This housing holds the bearings and seals of a 2,500 bar rotary joint. Datum: its mounting face on the belt case; z points forward, toward the nozzles.

- Case: 44 mm bore; four M6 screws on a 59 mm circle, at 45° to the vertical.
- Front lip seal: 25 x 35 x 7, from z = -3 to 4.
- Bearings and spacer: 47 mm outside, z = -64 to -12.
- Seal carrier ring: 46.94 mm, z = -109 to -64. It leaks water at z = -90 and shows seepage at -67; both must drain downward.
- Inlet nut: M52 x 1.5, entering from behind to z = -122, with a 46.98 mm pilot from there to the ring.

Water pressure pushes the bearing stack forward and the nut backward with 28 kN. A pin head at z = -65 stands 37.4 mm from the axis. It is wet all day; 40 a year.

The bearings, ring and nut pilot must share one axis, so I turn a single 47 mm bore from behind and let all of them enter that way. The material is 316 stainless, since leak water runs through it.

The stack pushes forward against a shoulder at z = -12. The metal ahead of it is 12 mm thick: 28 kN over π × 47 × 12 mm² is 16 MPa of shear. The outside is 72 mm, just inside the pin head. Round the M52 thread that leaves 10 mm of wall and 15 MPa of tension.

In front, a 43.96 mm pilot, 4 mm high, centres the body in the case, and four M6 threads, 11 mm deep, hold it. A relief between bore and thread lets the nut run fully home.

An 8 mm hole at z = -90 lets the leak out without pressure. A 3 mm hole at -67 gives early warning before water reaches the bearings.

CAD program (build123d, mm):

```python
"""Swivel body."""

import math
from build123d import *

Y = Vector(0, 1, 0)
DOWN = (Align.CENTER, Align.CENTER, Align.MAX)
PITCH = {3: 0.5, 4: 0.7, 5: 0.8, 6: 1, 8: 1.25, 10: 1.5, 12: 1.75, 16: 2}
CORE = {3: 2.5, 4: 3.3, 5: 4.2, 6: 5, 8: 6.8, 10: 8.5, 12: 10.2, 16: 14}
FINE = 1.5  # pitch of the fine threads
POINT = 0.3  # a drill's point, in diameters
BODY_D, BODY_L, BODY_PCD, BODY_PILOT, NUT_THREAD = 72, 137, 59, 44, 52
SPIGOT_L = 8
SWIVEL_BEARINGS = (-26, -40, -64)
BACKUP_AT = -109
DRAIN_AT = -90
DRAIN_D = 8
TELLTALE_AT, TELLTALE_D = -67, 3  # drains what seeps past the carrier ring's own lip seal, before it gets into the sealed rear bearing


def seat(at, out, across=None):
    """A place whose z points out of a face."""
    return Plane(Vector(at), x_dir=across, z_dir=out).location


def pattern(home, points, z=0):
    return [home * Pos(x, y, z) for x, y in points]


def corners(a, b):
    return [(i * a, j * b) for j in (-1, 1) for i in (-1, 1)]


def circle_of(pcd):
    return corners(*[pcd / 2 * math.sqrt(0.5)] * 2)


def raised(places, h):
    return [p * Pos(0, 0, h) for p in places]


def drill(places, d, depth, point=False):
    with Locations(*places):
        Cylinder(d / 2, depth, align=DOWN, mode=Mode.SUBTRACT)
    if point:
        with Locations(*raised(places, -depth)):
            Cone(0, d / 2, POINT * d, align=DOWN, mode=Mode.SUBTRACT)


def tap(places, size, depth):
    """Blind tapped holes."""
    drill(places, CORE[size], depth + 1.6 * PITCH[size], point=True)
    drill(places, size, depth)


def on_top(points, z):
    return pattern(Location(), points, z)


def outline(points, radius=0):
    """A polygon with rounded corners; a third number is that corner's own radius."""
    with BuildSketch() as shape:
        Polygon(*[p[:2] for p in points], align=None)
        for p in points:
            if r := p[2] if len(p) > 2 else radius:
                fillet(shape.vertices().sort_by_distance((p[0], p[1], 0))[0], r)
    return shape.sketch


def chamfered(profile):
    """The corners (diameter, z) of a turned profile; a third number is a 45 degree chamfer between that diameter and its face."""
    points = []
    for k, (d, z, *edge) in enumerate(profile):
        if not edge:
            points.append((d, z))
            continue
        for other in (k - 1, k + 1):
            d1, z1 = profile[other % len(profile)][:2]
            points.append((d + math.copysign(2 * edge[0], d1 - d), z) if z1 == z else (d, z + math.copysign(edge[0], z1 - z)))
    return points


def turned(profile):
    """The half section, in the XZ plane, of a piece that is turned about z."""
    return Plane.XZ * outline([(d / 2, z) for d, z in chamfered(profile)])


def weep_hole(outside, z, x=0):
    return seat((x, -outside / 2, z), -Y)


BEARING_D, BEARING_W = 47, 14  # 7204 and 6204
BEARINGS_FRONT = SWIVEL_BEARINGS[0] + BEARING_W
BORE_END = BACKUP_AT - SPIGOT_L
NUT_START = BACKUP_AT - SPIGOT_L - 5
SWIVEL_BODY = [(NUT_THREAD, -BODY_L), (BODY_D, -BODY_L, 2), (BODY_D, 0, 0.5), (BODY_PILOT - 0.04, 0), (BODY_PILOT - 0.04, 4, 0.5), (35, 4, 0.5), (35, -3), (31, -3), (31, BEARINGS_FRONT),
               (BEARING_D, BEARINGS_FRONT), (BEARING_D, BORE_END, 0.6), (NUT_THREAD - FINE, BORE_END), (NUT_THREAD - FINE, NUT_START + 1.5), (NUT_THREAD, NUT_START + 1.5)]

with BuildPart() as body:
    revolve(turned(SWIVEL_BODY))
    tap(on_top(circle_of(BODY_PCD), 0), 6, 11)
    drill([weep_hole(BODY_D, DRAIN_AT)], DRAIN_D, BODY_D / 2)
    drill([weep_hole(BODY_D, TELLTALE_AT)], TELLTALE_D, BODY_D / 2)

result = body.part
```
